A small hot-air engine needs a power piston, 1,000 a year, that runs dry in a stainless liner of 15 mm bore and 27.5 mm length with a stroke of 10.3 mm. A 2.98 mm hardened rod slides through it on the cylinder's axis and must not leak noticeably. The piston's own link therefore sits beside the rod, its middle 4.6 mm off the axis: a steel eye 4.3 mm across and 2.2 mm thick that turns about 1° on a hardened pin, 2.5 × 5 mm. The air pushes with at most 3.5 N, so drag and moving mass count for more than strength. The cylinder may warm to about 80 °C.

With only 3.5 N available, a soft ring would drag too much, so the piston seals by fit alone. Phosphor bronze runs dry on stainless and expands almost like it, which keeps the clearance when warm. The outside is ground to 14.98 mm.

The off-centre link tries to tip the piston, so it is as long as the liner allows: 17 + 10.3 = 27.3 mm against 27.5 mm. The 3 mm rod hole runs the full length as a guide and seal.

The link's eye enters a slot 2.4 mm wide and 5.5 mm deep. The pin's hole comes in from the side and stops 0.6 mm short of the rod's hole, so the guide stays whole and the floor stops the pin. The hole is 0.05 mm wider than the pin, which slides in dry; a drop of retaining compound in the hole's mouth then keeps it from working out and scoring the liner.

A curved pocket, 4 mm wide and 15 mm deep, fills the free side. It removes about 11 g and leaves a closed 2 mm crown toward the air.

The part in CadQuery (millimetres):

```python
"""Piston."""

import math

import cadquery as cq

BORE = 15
PISTON_L, PISTON_EDGE, WRIST_FROM_END, WRIST_D, WRIST_L = 17, 0.15, 3, 2.5, 5
PISTON_SLOT_L, PISTON_SLOT_DEPTH = 5.6, 5.5
HOLLOW_R, HOLLOW_W, HOLLOW_DEPTH, HOLLOW_ARC = 4.5, 4, 15, 216  # lightens the piston
ROD_D = 3
LINK_Y = 4.6
SMALL_EYE_T = 2.2
SEAL_PLAY = 0.02  # the ground piston and rod seal without a ring
WRIST_BOND = 0.05
FLOAT = 0.1
SLOT_W = SMALL_EYE_T + 2 * FLOAT

piston = (
    cq.Workplane("XY")
    .circle((BORE - SEAL_PLAY) / 2)
    .extrude(PISTON_L)
    .edges("%CIRCLE")
    .chamfer(PISTON_EDGE)
    .faces(">Z")
    .workplane(origin=(0, 0, PISTON_L))
    .hole(ROD_D)
)

slot = (
    cq.Workplane("XY", origin=(0, LINK_Y, PISTON_L))
    .slot2D(PISTON_SLOT_L, SLOT_W)
    .extrude(-PISTON_SLOT_DEPTH)
)

# The hollow is an arc slot with round ends, symmetric about the Y axis
end = math.radians(HOLLOW_ARC / 2 - 90)
c, s = math.cos(end), math.sin(end)
inner, outer = HOLLOW_R - HOLLOW_W / 2, HOLLOW_R + HOLLOW_W / 2
tip_x, tip_y = HOLLOW_R * c - HOLLOW_W / 2 * s, HOLLOW_R * s + HOLLOW_W / 2 * c
hollow = (
    cq.Workplane("XY", origin=(0, 0, PISTON_L))
    .moveTo(-outer * c, outer * s)
    .threePointArc((0, -outer), (outer * c, outer * s))
    .threePointArc((tip_x, tip_y), (inner * c, inner * s))
    .threePointArc((0, -inner), (-inner * c, inner * s))
    .threePointArc((-tip_x, tip_y), (-outer * c, outer * s))
    .close()
    .extrude(-HOLLOW_DEPTH)
)

# The wrist pin's hole is blind: its floor stops the pin, and the rod's guide stays whole
wrist = (
    cq.Workplane("XZ", origin=(0, LINK_Y - WRIST_L / 2, PISTON_L - WRIST_FROM_END))
    .circle((WRIST_D + WRIST_BOND) / 2)
    .extrude(-BORE / 2)
)

result = piston.cut(slot).cut(hollow).cut(wrist)
```
